This part fixes a plastic gearmotor upright on the deck of a small classroom robot. Two per robot, 10,000 a year.

Take the deck's top as z = 0, the gearcase's flat inner face as y = 0 with y inboard, and the bolt line as x = 0.
- Gearcase: two M3 x 25 bolts come through its 19 mm thickness at z = 3.25 and 20.75.
- Deck, 3 mm plastic: M3 x 10 screws come up at x = ±11.5, y = 10. Pegs 2.8 mm across and 2.5 high stand at x = ±11.5, y = 16.8. A slot 10 x 2.5 mm lies under the bolt line, centred at y = 0.75.
- The robot's centre line is at y = 31, and a circuit board hangs at z = 36.

The wheel pushes up with 2.7 N, 34 mm outboard of the gearcase's inner face, and its motor stalls at 60 N mm. Students assemble it with a screwdriver and should have no loose nuts to hold.

An upright against the gearcase and two feet on the deck make an angle bracket. At 10,000 a year it is stamped from 1.5 mm DC01 steel and blackened.

At the foot screws the wheel's moment is 2.7 × (34 + 10) = 119 N mm. Two 11 mm feet, less their 3 mm holes, offer 6 mm³, so the stress is 20 MPa against a yield of at least 140.

Plain sheet would hold only three turns of M3. Drawn collars 1.3 mm high bring the thread to 2.8 mm, or 5.6 turns, and replace nuts at all four screws.

The lower bolt is just 3.25 mm above the deck. If the sheet ended there, 1.75 mm would remain below the thread. A 9 mm tongue dips 2 mm into the deck's slot and makes that 3.75 mm. Relief slots 1.5 mm wide part the tongue from the feet, so the feet bend freely. Holes of 3 mm drop over the pegs.

The part in CadQuery (millimetres):

```python
"""Motor clamp."""

import math

import cadquery as cq

SIDES = (1, -1)  # the signs of a pair, either side of its middle
M3 = 3
TYRE_D = 80
AXLE_Z = TYRE_D / 2
CHASSIS_TOP = AXLE_Z - 12
PEG_HOLE = 3
MOUNT_X = 20.5
MOUNT_PITCH = 17.5
MOUNTS = [(MOUNT_X, s * MOUNT_PITCH / 2) for s in SIDES]
CLAMP_T, CLAMP_R, CLAMP_W, CLAMP_H, CLAMP_TONGUE_W, CLAMP_CORNER = 1.5, 1.5, 34, 26, 9, 1
CLAMP_FOOT_W, CLAMP_FOOT_L, CLAMP_HOLE_Y, CLAMP_PEG_Y, CLAMP_RELIEF_H = 11, 20.5, 10, 16.8, 3.5
CLAMP_DIP = 2
COLLAR_D, COLLAR_H = M3 + CLAMP_T, 1.3  # drawn collars, tapped M3
CLAMP_FEET = [s * (CLAMP_W - CLAMP_FOOT_W) / 2 for s in SIDES]
CLAMP_HOLES = [AXLE_Z - CHASSIS_TOP + y for _, y in MOUNTS]

outer = CLAMP_T + CLAMP_R


def clamp_upright():
    """The clamp's upright, seen along y, down to where the feet bend away."""
    tongue = CLAMP_TONGUE_W / 2
    relief = CLAMP_W / 2 - CLAMP_FOOT_W - tongue
    return (
        cq.Workplane("XZ")
        .moveTo(0, -CLAMP_DIP)
        .lineTo(tongue, -CLAMP_DIP)
        .lineTo(tongue, CLAMP_RELIEF_H)
        .threePointArc(
            (tongue + relief / 2, CLAMP_RELIEF_H + relief / 2),
            (tongue + relief, CLAMP_RELIEF_H),
        )
        .lineTo(tongue + relief, outer)
        .lineTo(CLAMP_W / 2, outer)
        .lineTo(CLAMP_W / 2, CLAMP_H)
        .lineTo(0, CLAMP_H)
        .mirrorY()
        .extrude(-CLAMP_T)
        .edges("|Y and >Z")
        .fillet(4 * CLAMP_CORNER)
        .edges("|Y and <Z")
        .fillet(CLAMP_CORNER)
    )


def clamp_foot(x):
    """A foot centred on x, with the bend that joins it to the upright."""
    mid = outer * (1 - math.sqrt(0.5))
    return (
        cq.Workplane("YZ", origin=(x - CLAMP_FOOT_W / 2, 0, 0))
        .moveTo(0, outer)
        .threePointArc((mid, mid), (outer, 0))
        .lineTo(CLAMP_FOOT_L, 0)
        .lineTo(CLAMP_FOOT_L, CLAMP_T)
        .lineTo(outer, CLAMP_T)
        .tangentArcPoint((CLAMP_T, outer), relative=False)
        .close()
        .extrude(CLAMP_FOOT_W)
        .edges("|Z and >Y")
        .fillet(2 * CLAMP_CORNER)
    )


def clamp_pins(diameter):
    """Cylinders of one diameter at every screw hole, as long as the collars."""
    length = CLAMP_T + COLLAR_H
    feet = (
        cq.Workplane("XY")
        .pushPoints([(x, CLAMP_HOLE_Y) for x in CLAMP_FEET])
        .circle(diameter / 2)
        .extrude(length)
    )
    upright = (
        cq.Workplane("XZ")
        .pushPoints([(0, z) for z in CLAMP_HOLES])
        .circle(diameter / 2)
        .extrude(-length)
    )
    return feet.union(upright)


clamp = clamp_upright()
for x in CLAMP_FEET:
    clamp = clamp.union(clamp_foot(x))

pegs = (
    cq.Workplane("XY")
    .pushPoints([(x, CLAMP_PEG_Y) for x in CLAMP_FEET])
    .circle(PEG_HOLE / 2)
    .extrude(CLAMP_T)
)

result = clamp.cut(pegs).union(clamp_pins(COLLAR_D)).cut(clamp_pins(M3))
```
